- Swings one jaw of a robot's gripper from 0 to 60°; a parallel link keeps the jaw straight.
- Datum: the finger shaft's axis (z); x along the link, z 0 at mid-height.
- Shaft: hexagon 8 across flats over z ±20, which must sit without play. Between, a worm wheel 27 across has a hub filling z ±13.9.
- Jaw: turns on a 5 mm pin at x 58, fills z ±13.8, and needs 10 mm free round the pin.
- Bush flanges above and below, at z ±20.2.
- The parallel link, up to 11 wide, comes within 13.5 of this one's centre line. With the jaws shut, a fixed block stands 9 to the inner side.
- Torque 3 N m, or 6 N m if the other jaw is free.
- Outdoors; 80 a year.

Wheel and jaw both sit at mid-height, so the link is H-shaped: two 6 mm cheeks joined by a web. The web runs from x 16 to 43. That clears the wheel by 2.5 mm and leaves 15 mm to the jaw's pin.

Milling it from one block of 6061-T6 keeps both cheeks in line, and the hexagon is broached through both at once. The shaft is pressed in, so the jaw has no play there.

The link is 8 mm wide, with a 15 mm head round the hexagon and an 11 mm one round the pin, which passes the parallel link and the fixed block. Just past the head, 9 mm from the shaft, the cheeks carry 6 x 49 / 58 = 5.1 N m, or 5,100 / 128 = 40 MPa. That is low enough for the 6 N m case.

The height of 40 mm leaves 0.2 mm to each bush. The pin's hole is 5.05 mm, so the pin turns in it.

The model, in OpenSCAD:

```openscad
// Drive link.

$fn = 96;

LEAD_IN = 0.3;
FINGER_LINK = 58;
FINGER_HEX = 8;
LINK_GAP = 14;
LINK_HALF = 20;

root = 7.5;
tip = 5.5;
half_width = 4;
neck_fillet = 6;
gap_fillet = 3.5;
pin_d = 5.05;
eps = 0.01;

module outline() {
    offset(r = -neck_fillet) offset(delta = neck_fillet) {
        circle(root);
        translate([FINGER_LINK, 0]) circle(tip);
        translate([0, -half_width]) square([FINGER_LINK, 2 * half_width]);
    }
}

// A rounded opening between the cheeks, cut through along y.
module gap(x0, x1) {
    rotate([90, 0, 0])
        linear_extrude(20, center = true)
            offset(r = gap_fillet) offset(delta = -gap_fillet)
                translate([x0, -LINK_GAP]) square([x1 - x0, 2 * LINK_GAP]);
}

// A reamed or bored H7 hole with its lead-in, down from z = 0.
module seat(d, depth) {
    translate([0, 0, -depth - eps]) cylinder(h = depth + 2 * eps, d = d);
    translate([0, 0, -LEAD_IN])
        cylinder(h = LEAD_IN + eps, r1 = d / 2, r2 = d / 2 + LEAD_IN + eps);
}

// The corners of the hexagon lie along x.
module bore_hexagon(length, across_flats) {
    cylinder(h = length + 2 * eps, r = across_flats / 2 / cos(30), center = true, $fn = 6);
}

// An H-shaped link: two cheeks and a web between them.
module finger_link() {
    difference() {
        linear_extrude(2 * LINK_HALF, center = true) outline();
        gap(-20, 16);
        gap(FINGER_LINK - 15, FINGER_LINK + 20);
        translate([FINGER_LINK, 0, LINK_HALF]) seat(pin_d, 2 * LINK_HALF);
    }
}

difference() {
    finger_link();
    bore_hexagon(2 * LINK_HALF, FINGER_HEX);
}
```
